- Lines the recess between a lamp and the outer skin of an underwater vehicle's nose, on both sides: 6,000 a year.
- Datum: the lamp's axis at its housing's front face; x forward, y outboard, z up.
- Recess in the shells: a slot with round ends. At x = 0 it runs from y = -18.1 to 18.0 and is 32.2 mm high. Going forward, each mm moves its inner end 0.23 mm inboard, its outer end 0.025 mm outboard, and top and bottom 0.02 mm outward each.
- Skin: curves through (24, -21), (17, -1) and (5, 18) in x and y, and leans aft by 0.03 mm per mm of height above and below the seam.
- Lamp: a front face 24 to 28 mm across; its M24 clamp ring has a flange of 27.2 mm and, for 1.5 mm behind that, a neck of 22.6 mm.
- Flooded, no pressure difference. It should hide the gap and reflect little.

This is a cover with almost no load, so a thin cup will do: 1.5 mm of black PC-ABS all round. Its outside follows the recess with 0.2 mm of play, and its front edge is cut flush with the skin.

The lamp's own clamp ring can hold it. The cup's floor has a hole 24.2 mm across, which passes the M24 thread, and the 27.2 mm flange traps the floor against the housing. No screws or clips are needed. But the lamp does not centre the cup: round the ring's 22.6 mm neck it can shift by (24.2 - 22.6) / 2 = 0.8 mm, and turn, while the recess gives it only 0.2 mm. The hole can't be smaller, since the thread must pass. So a jig that fits the cup closely, and stands where the shells will, must hold it centred and level while the ring is tightened.

Every side opens toward the front, the inner one most, which gives the light room toward the middle of the picture. The same slopes let the piece be injection moulded and drawn along the lamp's axis without slides. The sprue stands on the back of the floor, where nobody sees it.

Upper and lower halves are alike, so the piece turned over fits the other lamp, and one tool makes all 6,000.

The model, in build123d:

```python
"""Lamp surround. In the vehicle's frame, on the port side: the brief's datum lies at (173, 59, 0). Even about the seam, z = 0, so that one piece serves both lamps."""

import functools
import math
from build123d import *

UNDER = 4  # behind_band begins 3 mm further than this below the seam
NOSE = [(201, 0), (200, 22), (197, 38), (190, 58), (178, 77), (162, 95)]  # plan of the window band
LAMP_Y = 59
LAMP_OVAL, LAMP_OVAL_X = (42, 76.7, 15.8), 169  # inner edge, outer edge, half height; where they hold
LAMP_RING = 24
LAMP_FACE = 173
SURROUND_WALL = 1.5


@functools.cache
def behind_band(wall=0):
    """All that lies behind the window band, which leans back from the seam."""
    with BuildPart() as part:
        for z in (-UNDER - 3, 60):
            with BuildSketch(Plane.XY.offset(z)):
                with BuildLine():
                    band = [(x - 0.03 * z - wall * math.hypot(1, y / 100), y) for x, y in NOSE]
                    Spline(*[(x, -y) for x, y in band[:0:-1]], *band)
                    x, y = band[-1]
                    Polyline((x, y), (x, 170), (-210, 170), (-210, -170), (x, -170), (x, -y))
                make_face()
        loft(ruled=True)
    return part.part


def pod_rod(r0, r1, x0, x1, y=0):
    """A rod or cone along X, at this y."""
    plane = Plane((x0, y, 0), x_dir=(0, 0.6, -0.8), z_dir=(x1 - x0, 0, 0))
    return Solid.make_cone(r0, r1, abs(x1 - x0), plane) if r0 != r1 else Solid.make_cylinder(r0, abs(x1 - x0), plane)


def lamp_funnel(wall, start, end=204):
    """The port lamp's recess: a slot with round ends, which widens toward the band. wall: how far inside the surround's outer face."""
    inner, outer, high = LAMP_OVAL
    with BuildPart() as part:
        for x in (start, end):
            run = x - LAMP_OVAL_X
            y0, y1, h = inner - 0.23 * run + wall, outer + 0.025 * run - wall, high + 0.02 * run - wall
            with BuildSketch(Plane.YZ.offset(x)):
                with Locations(((y0 + y1) / 2, 0)):
                    SlotOverall(y1 - y0, 2 * h)
        loft(ruled=True)
    return part.part


def mirrored_about_seam(half):
    return half.fuse(half.mirror(Plane.XY))


with BuildPart() as half:
    add(lamp_funnel(0, LAMP_FACE))
    add(behind_band(), mode=Mode.INTERSECT)
    add([lamp_funnel(SURROUND_WALL, LAMP_FACE + SURROUND_WALL), pod_rod(*[LAMP_RING / 2 + 0.1] * 2, LAMP_FACE - 1, LAMP_FACE + 2, LAMP_Y)], mode=Mode.SUBTRACT)
    split(bisect_by=Plane.XY)

result = mirrored_about_seam(half.part)
```
